Design the neck between a prosthetic knee and the nylon socket above it. Heights are from its lower seat.

- Below: the knee's head, with a round recess 30 mm wide and 3 mm deep.
- Above: a metal anchor inside the socket, with a recess 26 mm wide and 2 mm deep. Its floor is at 31 mm.
- Between: the socket's floor, from 13 to 29 mm, with a 26.4 mm hole.
- One M10 bolt on the axis draws anchor and head together.
- Both recess floors have five radial slots, 3.05 mm wide, 4 mm deep and 9.5 mm from the axis, 30° apart below and 35° apart above. The middle slot lies forward of the axis below, and to the wearer's left of it above. They must let the knee be set 5° or 10° in or out.
- Load: 914 N down the leg with 63 N m of bending; in a stumble, up to 320 N m for a moment.
- Sweat runs down it.
- Five are needed each year.

Nylon creeps, so the bolt's force should not depend on it. The adapter is therefore a solid column, 31 mm long, from the head's seat to the anchor's. The bolt clamps metal on metal, and a shoulder at 13 mm only supports the socket's floor.

The adapter is 41.96 mm wide below the shoulder and 37.96 mm above it, which is more than the brief's recesses take. A stumble's 320 N m asks for it. With 25.96 mm above the shoulder, to suit the brief's recess, only half of the upper face bears once the joint opens: less the anchor's slots, 163 mm² at 5.9 mm from the axis. Even at titanium's yield of 275 MPa all over, that holds 264 N m, 56 too few; the rim is crushed and the bolt left loose. So the head's designer is asked for a recess 42 mm wide, the anchor's for one 38 mm wide, and the socket's for a 38.4 mm hole; depths and slots stay. The adapter fits only with all three, and both its ends then centre themselves. The growth adds 89 g of titanium.

The bore is 10.5 mm for the bolt, which is of class 10.9 and tightened to 25 kN. At the upper face 63 N m makes 13 MPa of bending. Over 977 mm², 13 kN of bolt force is enough to keep the joint shut. A stumble still opens it briefly, which has to be tested. The bolt's 25 kN then bears 320 / 25 = 12.8 mm from the axis, on a face that reaches out to 18.4 mm. The pressure rises from nothing, 5 mm off the axis, to about 190 MPa at the rim, with the anchor's slots and a screw hole of the liner's lock taken off. That is below the yield of 275 MPa, so the rim holds.

Each end has one reamed hole for a 3 mm dowel, a quarter turn apart. The dowels only fix the angle. Moving each by one slot turns the knee by 35 - 30 = 5°.

Titanium grade 2 stands sweat without a coating. Every main face is round, so the part is turned.

The part in FreeCAD (millimetres):

```python
"""Socket adapter. Its lower seat is at z = 39, so heights here are 39 more than the brief's; x points forward and y to the wearer's left."""

import FreeCAD as App
import Part
from FreeCAD import Vector
import math

Z = Vector(0, 0, 1)
LEAD_IN = 0.4
DRILL_POINT = 140
REAM_STOCK = 0.2
DOWEL_PRESS = 0.02
HEAD_TOP = 42
ADAPTER_D, ADAPTER_SEAT, ADAPTER_STEM_D = 42, 3, 38  # wide enough for a stumble; both recesses and the socket's hole must match
CLOCK_DOWELS = [(9.5, 0), (0, 9.5)]  # into the head and into the socket's anchor
SOCKET_BOTTOM = 52
SOCKET_FLOOR = 68
ANCHOR_SEAT = 2
ADAPTER_ENDS = (HEAD_TOP - ADAPTER_SEAT, SOCKET_FLOOR + ANCHOR_SEAT)


def dowel_hole(at, way, d, depth):
    """The solid that a blind reamed hole takes away."""
    pilot, deep = round(d - REAM_STOCK, 1), depth + 0.7
    point = pilot / 2 / math.tan(math.radians(DRILL_POINT / 2))
    lead_in = Part.makeCone(d / 2 + LEAD_IN, d / 2, LEAD_IN, at, way)
    reamed = Part.makeCylinder(d / 2, depth, at, way)
    drilled = Part.makeCylinder(pilot / 2, deep, at, way)
    tip = Part.makeCone(pilot / 2, 0, point, at + way * deep, way)
    return lead_in.multiFuse([reamed, drilled, tip]).removeSplitter()


bottom, top = ADAPTER_ENDS
flange_r = ADAPTER_D / 2 - 0.02
stem_r = ADAPTER_STEM_D / 2 - 0.02

adapter = Part.makeCone(ADAPTER_D / 2 - 0.6, flange_r, 0.6, Vector(0, 0, bottom)).multiFuse([
    Part.makeCylinder(flange_r, SOCKET_BOTTOM - bottom - 0.6, Vector(0, 0, bottom + 0.6)),
    Part.makeCylinder(stem_r, top - 0.6 - SOCKET_BOTTOM, Vector(0, 0, SOCKET_BOTTOM)),
    Part.makeCone(stem_r, ADAPTER_STEM_D / 2 - 0.6, 0.6, Vector(0, 0, top - 0.6)),
]).removeSplitter()

adapter = adapter.cut(Part.makeCylinder(10.5 / 2, top - bottom, Vector(0, 0, bottom)))
for place, z, way in zip(CLOCK_DOWELS, ADAPTER_ENDS, (Z, -Z)):
    adapter = adapter.cut(dowel_hole(Vector(*place, z), way, 3 - DOWEL_PRESS, 5))

result = adapter.removeSplitter()
Part.show(result)
```
